This axle takes torque from a gear at the upper end of a cleaning robot. It drives an end wheel, a bevel gear and a long shaft beyond. 400 a year.

Positions in mm from the mounting plate's inner face, positive toward the wheel:

- Two 6004 bearings (20 × 42 × 12), centred at 0 and 88. The axle enters from the plate side through their 42 mm seats.
- Drive gear, bore 20, from −29 to −6; bevel gear, bore 20, from 66 to 82. Both have 6 mm keyways, 2.8 deep.
- Lip seal for a 20 mm shaft, 95 to 102.
- Wheel hub, bore 20.1, 105 to 146, with a 5 mm cross pin at 138.
- Coupling, bore 20.1, from 156, with a 5 mm cross pin at 169. The next shaft starts at 184.
- End cover at −48.
- Torque 20 N m at worst, entering on a 60 mm pitch circle; 115 N from the wheel.
- Outdoors, dust and rain.

All the torque enters outside the first bearing, so I check that overhang first. 20 N m on a 30 mm radius is 667 N. At 23 mm from the bearing's middle it bends the 20 mm shaft with about 15 N m, or 20 MPa. Stainless 303 carries that easily, resists rain and turns well.

The axle is 215 mm long, turned from 26 mm bar in two chuckings. A 25 mm collar from 6.15 to 66 is the shoulder for the first bearing on one side and the bevel gear on the other. The 0.15 mm is end play.

Bearing and seal tracks are 20.01 mm, for a light press. Beyond 104 the shaft drops to 19.96 mm, so hub and coupling slide on. Two milled keyseats, 3.5 mm deep, drive the gears, and a circlip groove at −29 retains the outer one. Two 5 mm cross holes take the pins.

CAD program (build123d, mm):

```python
"""Upper axle."""

from build123d import *

ROLLER_AT = 56
AXLE_D = 20
TIGHT = 0.01  # a k5 journal over its bearing's bore
BREAK = 0.5  # lead-in chamfer
MAIN_BEARING = (20, 42, 12)
SEAT_DEPTH = MAIN_BEARING[2] / 2
CAP_L = 14
COLLAR_D, JOURNAL_D, SHANK_D = 25, AXLE_D + TIGHT, AXLE_D - 0.04
HOUSING_L = 88
END_PLAY = 0.15  # of an axle's collar between its two bearings
WHEEL_GAP = 3
DISHED_PIN = 47
PIN_D = 5
COUPLING_PIN = 14
BUTT = 1
END_WHEEL = HOUSING_L + WHEEL_GAP  # from the end plate
END_COUPLING = 183  # from the end plate
GEAR_OUT = 17
GEAR_W = 12
AXLE_KEY = (6, 20, 3.5, 2.8)
BEVEL_KEY = (6, 14, 3.5, 2.8)
CIRCLIP = {20: (19, 1.2, 4, 2.6), 12: (11.5, 1, 3.3, 1.8), 10: (9.6, 1, 3.3, 1.8)}  # DIN 471: groove, thickness, lug, ring
CLIP_PLAY, CLIP_END = 0.1, 3
CROWN_FRONT = 10
CROWN_BACK = 26


def turned(outside, bore=None, edge=BREAK):
    """Half section of a turned piece. Outside and bore are lists of z, diameter, z, diameter, ... z.
    Free corners are chamfered, and the step up to a bearing's seat is a short cone."""
    def chain(steps):
        return [Vector(steps[i] / 2, steps[k]) for i in range(1, len(steps), 2) for k in (i - 1, i + 1)]
    loop = chain(outside) + chain(bore or [outside[0], 0, outside[-1]])[::-1]
    points = []
    for before, p, after in zip(loop[-1:] + loop, loop, loop[1:] + loop):
        for near, far in ((before, after), (after, before)):
            if 0 < near.X - p.X < 0.1:
                p += (far - p).normalized()
        free = p.X > 0 and (p - before).cross(after - p).Z > 0 and min((p - before).length, (after - p).length) > 1.9 * edge
        points += [p + (q - p).normalized() * edge for q in (before, after)] if free else [p]
    with BuildSketch() as section:
        Polygon(*points, align=None)
    return Plane.XZ * section.sketch


def cross_holes(d, *heights):
    with BuildPart() as holes:
        with Locations(*[Location((0, 0, z), (0, 90, 0)) for z in heights]):
            Cylinder(d / 2, 3 * AXLE_D)
    return holes.part


def keyseat(key, shaft, at):
    with BuildPart() as seat:
        with BuildSketch(Plane((shaft / 2 - key[2], 0, at), (0, 0, 1), (1, 0, 0))):
            SlotOverall(key[1], key[0])
        extrude(amount=key[0])
    return seat.part


def clip_groove(d, at, way=1):
    """The ring of metal that a circlip's groove takes out, from the face that the clip holds."""
    with BuildPart() as groove:
        with BuildSketch(Plane.XY.offset(at)):
            Circle(d)
            Circle(CIRCLIP[d][0] / 2, mode=Mode.SUBTRACT)
        extrude(amount=way * (CIRCLIP[d][1] + CLIP_PLAY))
    return groove.part


END_SEAT = HOUSING_L + CAP_L + 2  # bearing and seal run up to here
END_AXLE_PINS = (END_WHEEL + DISHED_PIN, END_COUPLING - COUPLING_PIN)
AXLE_KEY_AT, BEVEL_KEY_AT = SEAT_DEPTH + 2 + AXLE_KEY[1] / 2, ROLLER_AT + (CROWN_FRONT + CROWN_BACK) / 2

with BuildPart() as axle:
    revolve(turned([-GEAR_OUT - GEAR_W - CLIP_END - 1, JOURNAL_D, SEAT_DEPTH + END_PLAY, COLLAR_D, ROLLER_AT + CROWN_FRONT, JOURNAL_D,
                    END_SEAT, SHANK_D, END_COUPLING - BUTT]), Axis.Z)
    add(clip_groove(AXLE_D, -GEAR_OUT - GEAR_W, -1), mode=Mode.SUBTRACT)
    add(keyseat(AXLE_KEY, AXLE_D, -AXLE_KEY_AT), mode=Mode.SUBTRACT)
    add(keyseat(BEVEL_KEY, AXLE_D, BEVEL_KEY_AT), mode=Mode.SUBTRACT)
    add(cross_holes(PIN_D, *END_AXLE_PINS), mode=Mode.SUBTRACT)

result = axle.part
```
